- Closes the battery bay under a toy aircraft. It is opened at every charge, with a screwdriver, and no loose part may come off with it.
- Datum: aircraft centre, floor z 0, y forward.
- The bay's rim lies at z 14.8. The box is 31 wide and runs from y -23.5 to 24.5; its corners are cut back by arcs of 36.95 radius about (±42.75, ±42.75).
- At the front a ledge begins at y 21.5, with its top at z 14.6. Above it is an opening 14.4 wide and up to z 16.1. The room over the ledge ends at the box's front wall, at y 23.6.
- At the rear an M2 brass insert stands at (0, -25.6), its lower face at z 17.8, in a 4.4 mm bore.
- A 14 g cell lies on a 30 mm long foam pad on the door. In a fall it presses with 40 N near the centre.
- Stay above z 10.
- 200,000 a year.

With a ledge in front and an insert behind, the door can hook in, swing shut and take a single screw. ABS is strong enough: between ledge and screw the plate spans 47 mm, and 40 N spread over the pad gives 320 N·mm. On a plate 30.2 wide and 2 thick that is 16 MPa, against about 40 at yield. Stiffness sets the thickness: with a modulus of 2,200 MPa the plate bows by 1.6 mm, which takes its underside from z 12.6 to 11, above the limit of 10. A plate 1.5 thick would also be strong enough, at 28 MPa, but it would bow by 3.9 mm, from z 13.1 to 9.2.

The tab is 14 wide and 1.2 thick and laps 1.9 mm over the ledge. A bowing door draws it back, by about 0.3 mm (with a plate 1.5 thick, by about 1 mm), so the fall needs a test.

At the rear a hollow spigot, 4.1 mm across, bears on the insert, so the screw clamps plastic to brass and does not bend the plate. Inside it an 0.8 mm lip is bored to 1.7 mm. The M2 thread is driven through it once, and a waisted screw then stays behind it. A web as deep as the screw's lug spreads its load into the plate; both reach down to z 12.3, 0.3 mm below the plate.

The model, in CadQuery:

```python
"""Battery door. Its tab is hooked over the ledge at the front, and it swings shut onto a captive screw at the rear.."""

import math
import cadquery as cq

ROTOR_PITCH = 85.5
ARM = ROTOR_PITCH / math.sqrt(2)  # centre to rotor axis
LEAD_IN = 0.3
DRAFT = 1
RING_IN = 36.75
BOX_W = 31
BOX_FRONT = 24.5
BOX_REAR = -23.5
BOX_ARC = RING_IN + 0.2
BOX_R = 6
BOX_REAR_R = 3
BAY_FRONT = 20.2
DOOR_Z, DOOR_T, DOOR_INSET, DOOR_BLEND = 14.6, 2, 0.4, 1  # at 1.5 thick the door would bow below z 10 in a fall
DOOR_SCREW_Y, DOOR_BOSS_D, DOOR_LUG_Z = -25.6, 6, 12.3
DOOR_WEB_W, DOOR_WEB_L = 15, 8
DOOR_SEAT_Z, DOOR_WELL, DOOR_LIP, DOOR_LIP_D, DOOR_CLEAR = 14, 3.7, 0.8, 1.7, 2.3  # the thread is driven through the lip once, and stays behind it
SPIGOT_D = 4.1
INSERT_Z = 17.8
LEDGE_Y = 21.5
DOOR_TAB_W, DOOR_TAB_T, DOOR_TAB_LAP, DOOR_PLAY = 14, 1.2, 1.9, 0.2


def level(z):
    return cq.Workplane("XY", origin=(0, 0, z))


def turned(profile, y=0):
    """A ring from an outline of (radius, z) points, about the upright axis at y."""
    return (
        cq.Workplane("XZ", origin=(0, y, 0))
        .polyline(profile)
        .close()
        .revolve(360, (0, 0, 0), (0, 1, 0))
    )


def box_plate(inset, z, thickness, rear=BOX_REAR, front=BOX_FRONT):
    """Plate in the outline of the battery box, or of what lies between rear and front, down from z."""
    rotors = level(z).polarArray(ARM, 45, 360, 4).circle(BOX_ARC + inset).extrude(-thickness)
    span = level(z).center(0, (front + rear) / 2).rect(2 * BOX_W, front - rear).extrude(-thickness)
    return (
        level(z)
        .center(0, (BOX_FRONT + BOX_REAR) / 2)
        .rect(BOX_W - 2 * inset, BOX_FRONT - BOX_REAR - 2 * inset)
        .extrude(-thickness)
        .cut(rotors)
        .edges("|Z and (not <Y)")
        .fillet(BOX_R - inset)
        .edges("|Z and <Y")
        .fillet(BOX_REAR_R - inset)
        .intersect(span)
    )


front, lip = LEDGE_Y - DOOR_PLAY, DOOR_SEAT_Z + DOOR_LIP

# as deep as the lug, whose load it spreads into the plate
side = [(DOOR_BOSS_D / 2 - 0.5, DOOR_SCREW_Y), (DOOR_WEB_W / 2, BOX_REAR + 1), (DOOR_WEB_W / 2, DOOR_SCREW_Y + DOOR_WEB_L)]
web = (
    level(DOOR_Z)
    .polyline(side + [(-x, y) for x, y in side[::-1]])
    .close()
    .extrude(DOOR_LUG_Z - DOOR_Z)
    .edges("|Z and >Y")
    .fillet(3)
    .faces("<Z")
    .edges()
    .chamfer(0.25)
)

lug, spigot = DOOR_BOSS_D / 2, SPIGOT_D / 2
boss = turned(
    [
        (0, DOOR_LUG_Z),
        (lug - 0.4, DOOR_LUG_Z),
        (lug, DOOR_LUG_Z + 0.4),
        (lug, DOOR_Z),
        (spigot + 0.4, DOOR_Z),
        (spigot, DOOR_Z + 0.4),
        (spigot - 0.05, INSERT_Z - LEAD_IN),
        (spigot - LEAD_IN, INSERT_Z),
        (0, INSERT_Z),
    ],
    DOOR_SCREW_Y,
)

# screw well, lip and drafted clearance hole
narrow = DOOR_CLEAR / 2 - (INSERT_Z - lip) * math.tan(math.radians(DRAFT))
bore = turned(
    [
        (0, DOOR_LUG_Z),
        (DOOR_WELL / 2, DOOR_LUG_Z),
        (DOOR_WELL / 2, DOOR_SEAT_Z),
        (DOOR_LIP_D / 2, DOOR_SEAT_Z),
        (DOOR_LIP_D / 2, lip),
        (narrow, lip),
        (DOOR_CLEAR / 2, INSERT_Z),
        (0, INSERT_Z),
    ],
    DOOR_SCREW_Y,
)

tip, top = LEDGE_Y + DOOR_TAB_LAP, DOOR_Z + DOOR_TAB_T
tab = (
    cq.Workplane("YZ")
    .polyline([(BAY_FRONT - 0.3, DOOR_Z), (tip - LEAD_IN, DOOR_Z), (tip, DOOR_Z + LEAD_IN), (tip, top), (BAY_FRONT + 0.3, top)])
    .close()
    .extrude(DOOR_TAB_W / 2, both=True)
)

door = (
    box_plate(DOOR_INSET, DOOR_Z, DOOR_T, front=front)
    .faces("<Z")
    .edges()
    .fillet(DOOR_BLEND)
    .union(web)
    .union(boss)
    .cut(bore)
    .union(tab)
)

result = door
```
